- Feeds kerosene from a pump to the burner valve of a forced-air heater: 9.5 L/h at 6.9 bar.
- Datum: x from the casing's front end, y from its centre plane, z from the ground.
- Both ends enter compression fittings for 1/4 inch (6.35 mm) tube. These open downward at z = 599, with sockets 12 mm deep, at x = 1,378, y = -52 (pump) and x = 952, y = 0 (valve).
- Casing: 400 mm across, axis at z = 625, its lower half ending at x = 1,352. Between the fittings a fan turns inside it, 11 mm from the wall.
- A rubber grommet with a 6 mm bore sits in the casing's bottom at x = 952.
- A lined clip can hold the line at x = 1,378, z = 445.
- A steel floor lies below at z = 377.5.
- The motor shakes at 29 Hz.
- The line is fitted before pump and valve, standing 12 mm low.
- Quantity: 1,500 a year.

A 6.35 mm tube in the 11 mm beside the fan would leave under 5 mm, so the line goes round the outside: down behind the casing, forward under it, and up through the grommet.

Soft copper, 6.35 x 0.8 mm, bends easily and suits the ferrules. Its hoop stress is only 0.69 × 4.75 / 1.6 = 2 MPa. Both upright legs and the run between them lie in one plane, so two bends make the whole piece. Their 20 mm radius is about three diameters, and the ends stay straight for the fittings.

The run's centre is at z = 394. That leaves 28 mm to the casing and 13 mm to the floor, just enough to park the line 12 mm low and then draw it up into both sockets.

Grommet and clip steady the two legs. I estimate a first natural frequency of about 65 Hz with them, well above the motor's 29 Hz; this is still to be tested.

CAD program (CadQuery, mm):

```python
"""Pressure line."""

import math

import cadquery as cq

FLANGE_Z = 286
PAN_H = 90
TANK_TOP = FLANGE_Z + PAN_H
AXIS_Z = 625
WALL_X = 850
CUP_H = 26
CUP_T = 4
ADAPTER_HEX = 25
CUP_TOP = CUP_H + CUP_T
VALVE_L, ELBOW_OUT, FITTING_L, SOCKET = 30, 12, 26, 12
LINE_D = 6.35
LINE_WALL = 0.8
LINE_BEND = 20
PORT_X = 1378
PUMP_W = 80
RISER_X = WALL_X + CUP_TOP + ADAPTER_HEX + 5 + VALVE_L + ELBOW_OUT
LINE_TOP = AXIS_Z - FITTING_L + SOCKET
LINE_LOW = TANK_TOP + 18
PRESSURE_Y = -PUMP_W / 2 - ELBOW_OUT

# The line lies in one upright plane, from the port across to the riser
dx, dy = RISER_X - PORT_X, -PRESSURE_Y
span = math.hypot(dx, dy)
line_plane = cq.Plane(origin=(PORT_X, PRESSURE_Y, 0), xDir=(dx, dy, 0), normal=(dy, -dx, 0))

path = (
    cq.Workplane(line_plane)
    .moveTo(0, LINE_TOP)
    .lineTo(0, LINE_LOW + LINE_BEND)
    .tangentArcPoint((LINE_BEND, LINE_LOW), relative=False)
    .lineTo(span - LINE_BEND, LINE_LOW)
    .tangentArcPoint((span, LINE_LOW + LINE_BEND), relative=False)
    .lineTo(span, LINE_TOP)
    .wire()
)

result = (
    cq.Workplane("XY", origin=(PORT_X, PRESSURE_Y, LINE_TOP))
    .circle(LINE_D / 2)
    .circle(LINE_D / 2 - LINE_WALL)
    .sweep(path)
)
```
